- Links shoulder axis J2 to elbow axis J3 of a welding robot: parallel, 590 mm apart. 300 a year.
- J2 reducer: output 138 mm across, six M14 in two groups on a 90 mm circle; two M8x1 grease openings 72 mm apart.
- J3 reducer: output 110 mm across, six M10 on 70 mm, grease openings 57.6 mm apart. Its face lies 24 mm deeper than J2's, facing the same way. Its case, 145 mm across and 122 mm at its end, turns down to 6 mm above that face.
- Within 105 mm of J2, nothing may stand 8 mm proud of the J2 face; within 80 mm, under the J2 reducer's fixed case, not even 6 mm.
- Peak torque: 1,029 N m at J2, 412 at J3.
- End stops: buffers strike the edges 125 mm from J2. A polyurethane block, 38 x 50 x 15 mm, needs backing 97 mm short of J3; allow 9 kN across the arm.
- Three hose clips, M6, on the outer side.

The arm must be stiff between two reducers, so it is a closed box, 60 mm deep and about 124 mm wide, narrowing to 96 mm. At 300 a year, ductile iron cast in sand round one core gives that shape with both hubs and the stop post in one piece.

Walls are about 7 mm. At the upper window, with the flanks alone carrying J2's peak moment, stress is 1,029,000 / (60 × 7 × 95) = 26 MPa. The two windows support the core and let the sand out.

The reducers centre in 4 mm deep seats, on hub walls of 20 and 16 mm. A round step of 78 mm radius clears the J3 case by 5.5 mm.

The stop post is 30 x 14 mm with rounded corners. With 9 kN acting 8.5 mm up, it sees 9,000 × 8.5 / 900 = 85 MPa. Inside, round posts give the clip screws their thread.

CAD program (CadQuery, mm):

```python
"""Lower arm.

x runs from the J2 axis to J3, and y along the J2 axis toward the reducers. The J2 face lies at y = -66, the J3 face at y = -90.
"""

import math
import cadquery as cq


def polar(radius, angle, u=0, v=0):
    return u + radius * math.cos(math.radians(angle)), v + radius * math.sin(math.radians(angle))


def ring(diameter, count, start=0, u=0):
    return [polar(diameter / 2, start + 360 * k / count, u) for k in range(count)]


def oblong(u0, u1, v0, v1, r):
    return [(u0 + r, v0 + r, r), (u1 - r, v0 + r, r), (u1 - r, v1 - r, r), (u0 + r, v1 - r, r)]


def inset(outline, by):
    return [(u, v, r - by) for u, v, r in outline]


ARM_L = 590
DRAFT = 1.5
LEAD_IN = 0.5
MARK_W, MARK_L = 3, 6  # each axis has a pair of notches, into which one gauge blade drops at its zero
CLEAR = {10: 11, 14: 15.5}
RV_40 = dict(face=110, output=138, out_pcd=90, out_screw=14, module=1, screw_ring=16)
RV_20 = dict(face=77, output=110, out_pcd=70, out_screw=10, module=0.8, screw_ring=12)
PINION_TEETH = 18
SPUR_TEETH = 54
RV_SPIGOT = 4  # the output stands this deep in its link
FACE_CORD, FACE_GROOVE = 1.5, 1.2  # the O-ring in the carrier's face, and its groove's depth
PLUG_M = 8
HOSE_CLIP_REACH = 24


def output_spots(rv, x):
    """Two groups of three, between the spur gears."""
    return [polar(rv["out_pcd"] / 2, side + step, x) for side in (90, 270) for step in (-30, 0, 30)]


def crank_spots(rv, x):
    return ring(rv["module"] * (PINION_TEETH + SPUR_TEETH), 2, u=x)


J2_MOTOR_Y = 44
ARM_LEFT, ARM_RIGHT, ARM_WALL, ARM_EDGE = -62, -122, 7, 9
ARM_MID = (ARM_LEFT + ARM_RIGHT) / 2
ARM = [(0, 0, 98), (125, -162, -100), (505, -148, -100), (ARM_L, 0, 62), (505, 148, -100), (125, 162, -100)]
ARM_WINDOWS = [oblong(x - 36, x + 36, -26, 26, 14) for x in (237, 418)]
ARM_BUMP = [(88, 50, 7), (106, 55, 7), (90, 64, 7)]  # on the upper flank, beside the head
ARM_ROOM_END = 474
J3_MOTOR_Y = -13
J2_FACE_Y, J3_FACE_Y = J2_MOTOR_Y - RV_40["face"], J3_MOTOR_Y - RV_20["face"]
ARM_STEP_R = 78  # clears the case of the J3 reducer
HUB_WALL = {"J2": 20, "J3": 16}
HUB_POCKET_D = {"J2": 120, "J3": 92}
J3_STOP_AT = 97
BUMPER_H = 15
J3_BUMPER = (ARM_L - J3_STOP_AT, 0)
STOP_POST = oblong(J3_BUMPER[0] - 15, J3_BUMPER[0] + 15, -7, 7, 4)
SCREW_M, SCREW_PITCH, SCREW_L = 6, 1, 12  # the bumper's and the hose clips' threads
ARM_CLIP_X = (300, 356)
CLIP_SPOTS = [(x, -HOSE_CLIP_REACH) for x in ARM_CLIP_X] + [(sum(ARM_CLIP_X) / 2, 20)]
ARM_PAD_AT, ARM_PAD_R, ARM_PAD_H = 121, 12, 7  # carries the J2 zero mark
J2_MARK_ANGLE = -22
J3_MARK_ANGLE = 22.5
JOINTS = [("J2", RV_40, 0, J2_FACE_Y), ("J3", RV_20, ARM_L, J3_FACE_Y)]


def sketch(plane, outline):
    """Draws an outline on a workplane: arcs on its circles, and tangents between them."""
    normals = []
    for (u0, v0, r0), (u1, v1, r1) in zip(outline, outline[1:] + outline[:1]):
        normals.append(math.degrees(math.atan2(v1 - v0, u1 - u0) - math.acos((r0 - r1) / math.hypot(u1 - u0, v1 - v0))))
    u, v, r = outline[0]
    wire = plane.moveTo(*polar(r, normals[-1], u, v))
    for k, (u, v, r) in enumerate(outline):
        come, go, (u1, v1, r1) = normals[k - 1], normals[k], outline[(k + 1) % len(outline)]
        turn = (go - come) % 360 - (360 if r < 0 else 0)
        wire = wire.threePointArc(polar(r, come + turn / 2, u, v), polar(r, go, u, v)).lineTo(*polar(r1, go, u1, v1))
    return wire.close()


def prism(outline, y0, y1, draft=0, edge=0):
    """An outline in x and z (or one circle) drawn out from y0 to y1, with draft and a rounded far edge."""
    plane = cq.Workplane("XZ", origin=(0, y0, 0))
    if len(outline) == 1:
        u, v, r = outline[0]
        face = plane.moveTo(u, v).circle(r)
    else:
        face = sketch(plane, outline)
    body = face.extrude(y0 - y1, taper=draft)
    if edge:
        body = body.faces(">Y" if y1 > y0 else "<Y").edges().fillet(edge)
    return body


def slab(outline, y0, y1, parting=0, edge=0):
    """A cast body between two sides, with draft both ways from the parting."""
    return prism(outline, parting, y0, DRAFT, edge).union(prism(outline, parting, y1, DRAFT, edge))


def turned(profile, x, y):
    """A body of revolution about an axis along y. A profile point is (radius, height above y)."""
    return cq.Workplane("XY", origin=(x, y, 0)).polyline(profile).close().revolve(360, (0, 0, 0), (0, 1, 0))


def rods(spots, d, y0, y1):
    return cq.Workplane("XZ", origin=(0, y0, 0)).pushPoints(spots).circle(d / 2).extrude(y0 - y1)


def notch(angle, floor, mouth, y, x=0):
    """A zero mark in a rim, from its floor's radius out into the open."""
    ends = (mouth, floor + math.copysign(MARK_W / 2, mouth - floor))
    return prism([(*polar(r, angle, x), MARK_W / 2) for r in ends], y, y - MARK_L)


# the casting
arm = (
    slab(ARM, ARM_RIGHT, ARM_LEFT, ARM_MID, ARM_EDGE)
    .union(slab(ARM_BUMP, ARM_MID - 6, ARM_MID + 20, ARM_MID, 4))
    .union(prism([(*polar(ARM_PAD_AT, J2_MARK_ANGLE), ARM_PAD_R)], ARM_LEFT - 3, ARM_LEFT + ARM_PAD_H, 5, 1))
    .cut(turned([(0, 0), (ARM_STEP_R, 0), (ARM_STEP_R, 4), (ARM_STEP_R + 1, 30), (0, 30)], ARM_L, J3_FACE_Y + RV_SPIGOT))
    .union(prism(STOP_POST, ARM_LEFT, ARM_LEFT + BUMPER_H, DRAFT, 1))
)
for joint, rv, x, face_y in JOINTS:
    r = HUB_POCKET_D[joint] / 2
    arm = arm.cut(turned([(0, 0), (r, 0), (r, -7), (r + 1.5, -40), (0, -40)], x, face_y - HUB_WALL[joint]))

# the room inside
room = (
    prism(inset(ARM, ARM_WALL + 0.5), ARM_LEFT - ARM_WALL, ARM_RIGHT + ARM_WALL)
    .faces("|Y").edges().fillet(4)
    .cut(cq.Workplane("XY").box(200, 200, 400, centered=(False, True, True)).translate((ARM_ROOM_END, ARM_MID, 0)))
    .cut(rods([(0, 0)], RV_40["output"] + 8, ARM_LEFT, ARM_RIGHT))
    .cut(rods(CLIP_SPOTS, 18, ARM_LEFT, ARM_RIGHT))  # posts for screws
)
depth = ARM_LEFT - ARM_RIGHT
for window in ARM_WINDOWS:
    room = room.union(prism(inset(window, -1), ARM_MID, ARM_MID + depth, DRAFT))
room = room.union(prism(inset(ARM_WINDOWS[1], -1), ARM_MID, ARM_MID - depth, DRAFT))  # the upper window goes right through
arm = arm.cut(room)

# the reducers' seats, screws and grease plugs
for joint, rv, x, face_y in JOINTS:
    r = rv["output"] / 2
    hub_y = face_y - HUB_WALL[joint]
    arm = (
        arm.cut(turned([(0, 0), (r + LEAD_IN, 0), (r, -LEAD_IN), (r, -RV_SPIGOT), (0, -RV_SPIGOT)], x, face_y + RV_SPIGOT))
        .cut(rods(output_spots(rv, x), CLEAR[rv["out_screw"]], hub_y, face_y))
        # a counterbore for an O-ring round each output screw keeps the grease out of its hole
        .cut(rods(output_spots(rv, x), rv["screw_ring"] + 2 * FACE_CORD, face_y, face_y - FACE_GROOVE))
        .cut(rods(crank_spots(rv, x), PLUG_M, hub_y, face_y))
    )

# the bumper's, tooling and clip holes
bumper_y = ARM_LEFT + BUMPER_H
tap_drill, drilled_depth = SCREW_M - SCREW_PITCH, SCREW_L + 2 * SCREW_PITCH
arm = (
    arm.cut(rods([J3_BUMPER], SCREW_M, bumper_y, bumper_y - SCREW_L))
    .cut(rods([J3_BUMPER], tap_drill, bumper_y, bumper_y - drilled_depth))
    .cut(rods([(J3_BUMPER[0], -16)] + ring(164, 3), 6.8, ARM_LEFT, ARM_RIGHT))
    .cut(rods(CLIP_SPOTS, SCREW_M, ARM_RIGHT, ARM_RIGHT + SCREW_L))
    .cut(rods(CLIP_SPOTS, tap_drill, ARM_RIGHT, ARM_RIGHT + drilled_depth))
)

# the zero marks
arm = (
    arm.cut(notch(J2_MARK_ANGLE, ARM_PAD_AT, ARM_PAD_AT - ARM_PAD_R - 3, ARM_LEFT + ARM_PAD_H))
    .cut(notch(J3_MARK_ANGLE - 180, ARM_STEP_R + 3, ARM_STEP_R - 3, ARM_LEFT, ARM_L))
)

result = arm
```
